Four of these gears share the load in the slowest stage of a small planetary gearbox, 8,000 gears a year.

Each runs between a sun of 20 teeth and a fixed ring of 72, both module 0.6 and 20 deg. It turns on a hardened 6 mm pin, 13.8 mm from the main axis. From the carrier's face to the thrust washer there is 16.2 mm of room. The stage gives 33 N m rated and 115 N m if the motor stalls without its limit, so each pin then takes 2.1 kN, half from the sun and half from the ring. Speed is a few turns a minute, in grease. The ring gear is slid over the four planets during assembly, so the teeth must find each other easily.

Sun and ring settle the tooth count: (72 - 20) / 2 = 26. What remains is to make such small teeth last. In a stall the sun presses each planet with 1.04 kN. Over 15 mm of full tooth that is about 1,500 MPa of contact stress, and about 800 at the rated torque. That calls for a hard skin, so the gear is hobbed from 16MnCr5 and case hardened.

I use nearly all the room, 16 mm, and leave 0.2 mm for end play.

The bore is ground to 6.05 mm after hardening, for 0.05 mm of play on the pin. About 4 mm of steel remains between it and the tooth roots. Both ends of the teeth have a 0.5 mm lead-in, so the ring gear slides on without catching, and the bore has 0.3 mm chamfers for the pin.

The model, in CadQuery:

```python
"""Output planet."""

from math import acos, cos, degrees, radians, sin, tan
import cadquery as cq

EDGE_BREAK = 0.3
PRESSURE_ANGLE = 20
GEAR_MODULE = 0.6
GEAR_BACKLASH = 0.05
RING_TEETH = 72
OUT_SUN_TEETH = 20
OUT_PLANET_W = 16
OUT_PIN = (6, 24)
OUT_PLANET_TEETH = (RING_TEETH - OUT_SUN_TEETH) // 2
PIN_PLAY = 0.05
GEAR_LEAD_IN = 0.5


def polar(r, angle):
    return r * cos(radians(angle)), r * sin(radians(angle))


def gear_outline(module, teeth, thinning, tip=1, root=1.25):
    """Involute teeth, the first one on +X. Each flank is an arc through three points of the involute."""
    pitch = module * teeth / 2
    base, outer, inner = pitch * cos(radians(PRESSURE_ANGLE)), pitch + tip * module, pitch - root * module
    involute = lambda r: degrees(tan(acos(base / r)) - acos(base / r))
    half = lambda r: 90 / teeth - degrees(thinning / 2 / pitch) + involute(pitch) - involute(r)
    middle = (base + outer) / 2
    outline = cq.Workplane("XY").moveTo(*polar(inner, -half(base)))
    for k in range(teeth):
        a, b = 360 * k / teeth, 360 * (k + 1) / teeth
        outline = (
            outline.lineTo(*polar(base, a - half(base)))
            .threePointArc(polar(middle, a - half(middle)), polar(outer, a - half(outer)))
            .threePointArc(polar(outer, a), polar(outer, a + half(outer)))
            .threePointArc(polar(middle, a + half(middle)), polar(base, a + half(base)))
            .lineTo(*polar(inner, a + half(base)))
        )
        if k < teeth - 1:
            outline = outline.lineTo(*polar(inner, b - half(base)))
    return outline.close()


def gear_blank(teeth, width, bore):
    """The round that a gear's teeth are cut from, with a lead-in at both ends of teeth and bore."""
    tip, over = GEAR_MODULE * (teeth + 2) / 2, 0.2
    rim = [(tip - GEAR_LEAD_IN, 0), (tip + over, GEAR_LEAD_IN + over)]
    mouth = [(bore / 2, EDGE_BREAK), (bore / 2 + EDGE_BREAK, 0)]
    section = mouth + rim + [(r, width - z) for r, z in reversed(mouth + rim)]
    return cq.Workplane("XZ").polyline(section).close().revolve(360, (0, 0), (0, 1))


def spur_gear(teeth, width, bore):
    return (
        gear_outline(GEAR_MODULE, teeth, GEAR_BACKLASH)
        .extrude(width)
        .intersect(gear_blank(teeth, width, bore))
    )


result = spur_gear(OUT_PLANET_TEETH, OUT_PLANET_W, OUT_PIN[0] + PIN_PLAY)
```
